Inside a toy's gear unit one part must hold the motor, a gear pin and the output shaft at their right distances. Datum: the output axis, seen from the gear side; x to the right, y up.

- Output shaft, nylon, 4.1 mm, at (0, 0), turning at up to 240 rpm.
- Motor nose, 6.15 mm across and 1.7 mm long, at (-3.14, -10.28).
- Steel pin, 2 mm, at (6.19, -6.19), held here only. Its gear loads it with about 3 N.
- The gears begin 2.2 mm from the motor's front face; two of them may run on this part.
- The case is 27 x 37 mm inside, centred on the datum. A socket fills it above y = 10.5, and a screw boss the corner beyond x = 7.8, y = -12.8.
- Ribs of the case press on its edges, up to 1.7 mm in, and hold it against the motor.
- Greased, indoors; 20,000 a year.

Three seats in one moulding set the distances between these axes directly, and not by way of the case. Acetal suits all of them: the nylon shaft runs well in it, and it grips a pressed pin.

The plate is 1.6 mm thick and 26.6 x 28.5 mm. It ends at y = 10.2, under the socket, and one corner is cut away round the screw boss.

The shaft's bore and the motor's seat have 0.12 mm of play. The pin's hole is 0.06 mm tight. Pads 0.5 mm high round pin and shaft do two things: they lengthen the seats, to 2.1 mm for the shaft and to 1.8 mm below the chamfer for the pin, which needs it because nothing holds its other end, and they give the gears a small face to run on, 0.1 mm away.

Chamfers lead in the pin and the motor's nose, each from its own side. With no undercut, the plate comes from a plain two-plate mould.

The model, in build123d:

```python
"""Motor plate. Holds the motor's nose, the second gear's pin and the output shaft, and so sets all three centre distances."""

from math import cos, radians, sin, tan
from build123d import *

ROUND_DRAFT = 0.8
ROUND_SLOPE = tan(radians(ROUND_DRAFT))
TIGHT = 0.06
CASE_L = 30
CASE_H, WALL = 40, 1.5
SOCKET_WALL = 1.2
SCREWS = [(-11.2, 16.2), (11.2, -16.2)]
WELL_D = 4.6
NOSE_D = 6.15
MODULE = 0.5
PINION_TEETH, FIRST_TEETH, SECOND_TEETH = 9, 34, 26
OUTPUT_AT, MOTOR_ANGLE, SECOND_ANGLE = (0, 0), -107, -45  # the output axis is the origin; angles in degrees from +X
PLATE_T = 1.6
PLATE_TOP = 10.2
PAD_D = 4.6
PAD_H = 0.5
PIN_D = 2
RUNNING = 0.12
OUTPUT_ROOT_D = 4.1


def polar(radius, angle, centre=(0, 0)):
    return centre[0] + radius * cos(radians(angle)), centre[1] + radius * sin(radians(angle))


MOTOR_AT = polar(MODULE * (PINION_TEETH + FIRST_TEETH) / 2, MOTOR_ANGLE, OUTPUT_AT)
SECOND_AT = polar(MODULE * (PINION_TEETH + SECOND_TEETH) / 2, SECOND_ANGLE, OUTPUT_AT)


def turned(*profile):
    """A round body about Z, from (radius, z) corners."""
    with BuildPart() as body:
        with BuildSketch(Plane.XZ):
            Polygon(*profile, align=None)
        revolve(axis=Axis.Z)
    return body.part


def post(d, z0, z1, at=(0, 0)):
    """A round post, or the core of a hole, that narrows by the draft from z0 to z1."""
    return Pos(*at) * turned((0, z0), (d / 2, z0), (d / 2 - abs(z1 - z0) * ROUND_SLOPE, z1), (0, z1))


def pin(d, z0, z1, at=(0, 0)):
    """A straight seat."""
    return Pos(*at) * turned((0, z0), (d / 2, z0), (d / 2, z1), (0, z1))


def lead_in(d, z, way, at=(0, 0)):
    """The chamfer at the mouth of a bore that runs from z along way."""
    return Pos(*at) * turned((0, z), (d / 2 + 0.3, z), (d / 2 - 0.2, z + way * 0.5), (0, z + way * 0.5))


x, y = CASE_L / 2 - WALL - 0.2, CASE_H / 2 - WALL - 0.2
with BuildPart() as part:
    with BuildSketch():
        with Locations((0, (PLATE_TOP - y) / 2)):
            RectangleRounded(2 * x, PLATE_TOP + y, 1)
        with Locations((SCREWS[1][0] + WELL_D / 2, SCREWS[1][1] - WELL_D / 2)):
            RectangleRounded(2 * (WELL_D + SOCKET_WALL + 0.2), 2 * (WELL_D + SOCKET_WALL + 0.2), 3, mode=Mode.SUBTRACT)
    extrude(amount=PLATE_T)
    add(post(PAD_D, PLATE_T, PLATE_T + PAD_H, SECOND_AT))
    add(post(OUTPUT_ROOT_D + 2.2, PLATE_T, PLATE_T + PAD_H, OUTPUT_AT))
    add(pin(PIN_D - TIGHT, 0, PLATE_T + PAD_H, SECOND_AT), mode=Mode.SUBTRACT)
    add(lead_in(PIN_D - TIGHT, PLATE_T + PAD_H, -1, SECOND_AT), mode=Mode.SUBTRACT)
    add(pin(OUTPUT_ROOT_D + RUNNING, 0, PLATE_T + PAD_H, OUTPUT_AT), mode=Mode.SUBTRACT)
    add(pin(NOSE_D + RUNNING, 0, PLATE_T, MOTOR_AT), mode=Mode.SUBTRACT)
    add(lead_in(NOSE_D + RUNNING, 0, 1, MOTOR_AT), mode=Mode.SUBTRACT)

result = part.part
```
